One hose brings air to a therapy glove, and this part at the cuff's edge shares it among five digits. The hose, 7 mm outside and 4.5 inside, arrives from the forearm. Five soft polyurethane tubes, 6 mm outside and 4 inside, leave: one straight ahead to the middle finger, two toward the thumb's side and two toward the little finger's. The hose's axis runs 7.5 mm above the cloth, and there is room for a part 40 mm wide and 50 long. Air flows at 4 l/min between -0.6 and 1.3 bar. Tubes are pushed on by hand once, and must stay on while the wearer moves. The yearly number is 20,000.

Separate tees would need four pieces and twelve push-on ends. One six-way moulding has six, so it has half the places to leak.

The side outlets form two crosses 14 mm apart, which leaves about 7 mm between neighbouring tubes where they swell over their barbs. Overall it is 28 mm wide and 42 long.

Each outlet barb has a 5.0 mm crest, which stretches the 4 mm tube by a quarter. At 1.3 bar the air pushes a tube off with only 0.13 N/mm² x 20 mm² = 2.6 N. The hose's barb is 0.5 mm larger throughout.

The trunk's bore starts at 2.7 mm and the outlets' at 2.4, each widening toward its mouth so that the core pins draw. At 4 l/min air moves at about 12 m/s in the trunk, a negligible loss. The outlets' pins shut against the trunk's.

PP is tough enough for thin barbs and moulds cheaply. A 2 mm web joins the two crosses.

The part in CadQuery (millimetres):

```python
"""Manifold. Its origin is on the hose's axis at the front cross, 7.5 above the cloth; x runs toward the little finger, y toward the fingertips, z away from the cloth."""

import math
import cadquery as cq

DRAFT, CORE_DRAFT = 1, 0.6  # degrees; the share of it that the core pins take
FACE_RISE = 0.12  # shoulders that lie along the draw are coned by it
BARB_L, BARB_D, SHANK_D, NOSE_D, BARB_CONE, AIRWAY_D = 7, 5, 4.4, 3.9, 3.5, 2.4
CROSS_PITCH, ARM_X, TRUNK_END, TRUNK_D, ARM_D, WEB_W, WEB_T = 14, 7, 7, 8.5, 7.5, 12, 2
TRUNK_BORE = 2.7
HOSE_BARB_STEP = 0.5


def turned(points):
    """A solid about z from (diameter, z) points that run anticlockwise."""
    corners = [(d / 2, z) for d, z in points]
    return cq.Workplane("XZ").polyline(corners).close().revolve(360, (0, 0, 0), (0, 1, 0)).val()


def slope(length):
    """What a diameter gains by its draft."""
    return 2 * length * math.tan(math.radians(DRAFT))


def barb(root, step=0):
    """A barb for the 6 x 4 tube from z = root on; with step, for the wider hose."""
    return [(SHANK_D + step, root), (SHANK_D + step, root + BARB_L - BARB_CONE), (BARB_D + step, root + BARB_L - BARB_CONE), (NOSE_D + step, root + BARB_L)]


def port(root, d, step=0):
    """A boss from the origin along z that ends in a barb."""
    return turned([(0, 0), (d, 0), (d, root - FACE_RISE), *barb(root, step), (0, root + BARB_L)])


def airway(start, end, d):
    """A cored passage along z that widens toward its mouth."""
    return turned([(0, start), (d, start), (d + slope(end - start) * CORE_DRAFT, end), (0, end)])


OUTLETS = {
    "middle": cq.Location((0, 0, 0), (-90, 0, 0)),
    "index": cq.Location((0, 0, 0), (0, -90, 0)),
    "ring": cq.Location((0, 0, 0), (0, 90, 0)),
    "thumb": cq.Location((0, -CROSS_PITCH, 0), (0, -90, 0)),
    "little": cq.Location((0, -CROSS_PITCH, 0), (0, 90, 0)),
}
SUPPLY = cq.Location((0, -CROSS_PITCH, 0), (90, 0, 0))


def manifold_ways():
    """The trunk's passage, which ends past the front cross, and one for each outlet."""
    trunk = airway(-CROSS_PITCH - 3, TRUNK_END + BARB_L, TRUNK_BORE).moved(SUPPLY)
    return trunk, {digit: airway(0, ARM_X + BARB_L, AIRWAY_D).moved(place) for digit, place in OUTLETS.items()}


trunk, outlets = manifold_ways()
manifold = (
    cq.Workplane("XZ")
    .circle(TRUNK_D / 2)
    .extrude(CROSS_PITCH)
    .union(cq.Workplane("XY").box(WEB_W, CROSS_PITCH, WEB_T).translate((0, -CROSS_PITCH / 2, 0)))
    .union(port(TRUNK_END, TRUNK_D, HOSE_BARB_STEP).moved(SUPPLY))
)
for digit, place in OUTLETS.items():
    manifold = manifold.union(port(ARM_X, TRUNK_D if digit == "middle" else ARM_D).moved(place))
for passage in (trunk, *outlets.values()):
    manifold = manifold.cut(passage)

result = manifold
```
